- Moving part of a server bezel's latch: snaps behind a fixed lip and is lifted 5 to release.
- Datum, mm: x from the bezel's left end, y back from its front, z up from its underside.
- Lip: 1.5 thick, rear face y 23.2, upper edge z 14.3, reaching to x 4.5. The ear behind it is at y 29.
- Runs between ribs at y 17.8 and a cover at y 20.7, between guides at x 2.2 and 14.3; stops at z 3.4 and 34.6. The cover is open for x under 5.6, z 11.3 to 27.3.
- Spring: 4 outside, 3.2 inside, axis x 9.1, y 19.7, z 22.6 to 34.6, 3 N. The cover has a trough for it.
- A button in front, at x 8.75, z 16, is pushed up.
- Lock cam: 6 wide, tip at x 24, z 6.2, y 23.15 to 24.65; it must block the lift.
- Loads: 50 N outward pull at the lip; 50 N up on the button, locked.
- Fitting force under 20 N; 1,000 cycles.
- 100,000 a year.

Hook, spring seat, button drive and lock shoulder all sit on one plate, so I cast it in zinc, which needs no machining here.

The plate is 2.6 mm thick and has 0.15 mm to its guides. The hook reaches 2.5 mm below the lip's edge with a square face, so an outward pull doesn't lift it. Its back is a 38° ramp. With the spring at 4.3 N and friction of 0.2, climbing the lip takes about 5 N.

A peg 2 mm wide inside the spring keeps it straight. A tongue on the front carries the button.

An arm runs out to x 27.5 and ends in a shoulder, 0.2 mm under the cam. Where the shoulder's block begins, at x 16.5, the arm is 4.9 mm high. There 50 N at 7.5 mm gives 375 / (2.6 × 4.9² / 6) = 36 MPa in bending, low for zinc.

The plate is open in front of the hook's square face, so the mould forms that face without a slide.

The part in CadQuery (millimetres):

```python
"""Latch slider. Carries the hook, the spring's peg, and an arm whose shoulder lies under the locked cam."""

from math import radians, tan
import cadquery as cq

HEIGHT = 41
DEPTH = 29
ROOT_R = 0.4
DRAFT = 1
PLAY = 0.15
RUNNER_Y = 17.8
LOCK_X, LOCK_Z, LOCK_Y = 24, 17.4, 11.5  # LOCK_Y: under the head
BODY_L = 10
WASHER_T = 1.5
CAM_R = 11.2
CAM_T = 1.5
BUTTON_X = 8.75
SLOT_Z = 9.2
BUTTON_L = 13
STROKE = 5
TONGUE_W = 2
TONGUE_L = 9
TONGUE_H = 3
END_IN = 0.5
STRIP_W = 1.7
STRIP_Y = 20.7
LUG_Z = 6.4
LUG_CHAMFER = 1.5
HOOK_X, HOOK_TOP, THROAT_Z, TIP_Z, CATCH_Y, TIP_LAND, RAMP = 5.3, 22, 16.4, 11.8, 23.4, 0.8, 38
GUIDE_X, COVER_T, ARM_Z, ARM_ROOT_Z, SHOULDER_W, CAM_GAP = 14.3, 1.6, 3.4, 10, 7, 0.15
SPRING_X = 9.1
SPRING_D = 4
FITTED = 12
PEG = 2
PEG_L = 6.5
WASHER_Y = LOCK_Y + BODY_L + PLAY
CAM_Y = WASHER_Y + WASHER_T
BUTTON_Z = SLOT_Z + 2 * PLAY + BUTTON_L / 2
SLIDER_Y, SLIDER_BACK = RUNNER_Y + PLAY, STRIP_Y - PLAY
SPRING_Z = HEIGHT - LUG_Z - FITTED


def outline(*corners):
    """A polygon through (u, v) corners; a third number rounds that corner."""
    wire = cq.Wire.makePolygon([cq.Vector(*corner[:2]) for corner in corners], close=True)
    for u, v, *radius in corners:
        if radius:
            vertex = min(wire.Vertices(), key=lambda p: (p.Center() - cq.Vector(u, v)).Length)
            wire = wire.fillet(radius[0], [vertex])
    return wire


def patch(x0, x1, z0, z1, *radius):
    return outline((x0, z0, *radius), (x1, z0, *radius), (x1, z1, *radius), (x0, z1, *radius))


def pull(view, y0, y1, draft):
    """Extrudes a front view from depth y0 to y1, narrowing by the draft."""
    inset = abs(y1 - y0) * tan(radians(draft))
    end = view.offset2D(-inset, "intersection")[0].moved(cq.Location((0, 0, y0 - y1)))
    solid = cq.Solid.makeLoft([view, end], True)
    return cq.Workplane(obj=solid.moved(cq.Location(cq.Plane.named("XZ", (0, y0, 0)))))


left, right, top = END_IN + STRIP_W + PLAY, GUIDE_X - PLAY, HEIGHT - LUG_Z - STROKE
shoulder, x0, x1 = LOCK_Z - CAM_R - CAM_GAP, LOCK_X - SHOULDER_W / 2, LOCK_X + SHOULDER_W / 2

body = pull(outline((left, ARM_Z), (x1, ARM_Z), (x1, shoulder), (x0 - 1, shoulder, 2), (right, ARM_ROOT_Z), (right, top), (left, top),
                    (left, HOOK_TOP), (END_IN, HOOK_TOP), (END_IN, THROAT_Z - 1), (left, THROAT_Z - 1)), SLIDER_BACK, SLIDER_Y, DRAFT)
pocket = pull(patch(SPRING_X - SPRING_D / 2 - 2 * PLAY, SPRING_X + SPRING_D / 2 + 2 * PLAY, SPRING_Z, HEIGHT), SLIDER_BACK, SLIDER_Y, -DRAFT)
peg = pull(patch(SPRING_X - PEG / 2, SPRING_X + PEG / 2, SPRING_Z - PEG, SPRING_Z + PEG_L, 0.9), SLIDER_BACK, SLIDER_BACK - PEG + PLAY, DRAFT)
tongue = pull(patch(BUTTON_X - TONGUE_W / 2, BUTTON_X + TONGUE_W / 2, BUTTON_Z - TONGUE_L / 2, BUTTON_Z + TONGUE_L / 2, 0.6),
              SLIDER_Y, SLIDER_Y - TONGUE_H, DRAFT)
tongue_root = cq.selectors.BoxSelector(
    (BUTTON_X - TONGUE_W / 2 - 0.2, SLIDER_Y - 0.1, BUTTON_Z - TONGUE_L / 2 - 0.2),
    (BUTTON_X + TONGUE_W / 2 + 0.2, SLIDER_Y + 0.1, BUTTON_Z + TONGUE_L / 2 + 0.2),
    boundingbox=True,
)
slider = body.cut(pocket).union(peg).union(tongue).edges(tongue_root).fillet(ROOT_R)

arm = pull(patch(GUIDE_X + COVER_T + 4 * PLAY, x1, ARM_Z, shoulder), SLIDER_BACK, CAM_Y + CAM_T + 0.5, DRAFT)
hook = pull(patch(END_IN, HOOK_X, TIP_Z, HOOK_TOP), SLIDER_BACK, DEPTH, DRAFT)
throat = pull(patch(-1, HOOK_X + PLAY, TIP_Z - 2 * PLAY, THROAT_Z), RUNNER_Y, CATCH_Y, DRAFT)
# lead-in ramp
ramp = (
    cq.Workplane("YZ")
    .polyline([(CATCH_Y + TIP_LAND, TIP_Z), (DEPTH, TIP_Z + (DEPTH - CATCH_Y - TIP_LAND) * tan(radians(RAMP))), (DEPTH, TIP_Z)])
    .close()
    .extrude(HOOK_X)
)
chamfer = (
    cq.Workplane("YZ")
    .polyline([(DEPTH - LUG_CHAMFER, HOOK_TOP), (DEPTH, HOOK_TOP), (DEPTH, HOOK_TOP - LUG_CHAMFER)])
    .close()
    .extrude(HOOK_X)
)

result = slider.union(arm).union(hook).cut(throat).cut(ramp).cut(chamfer)
```
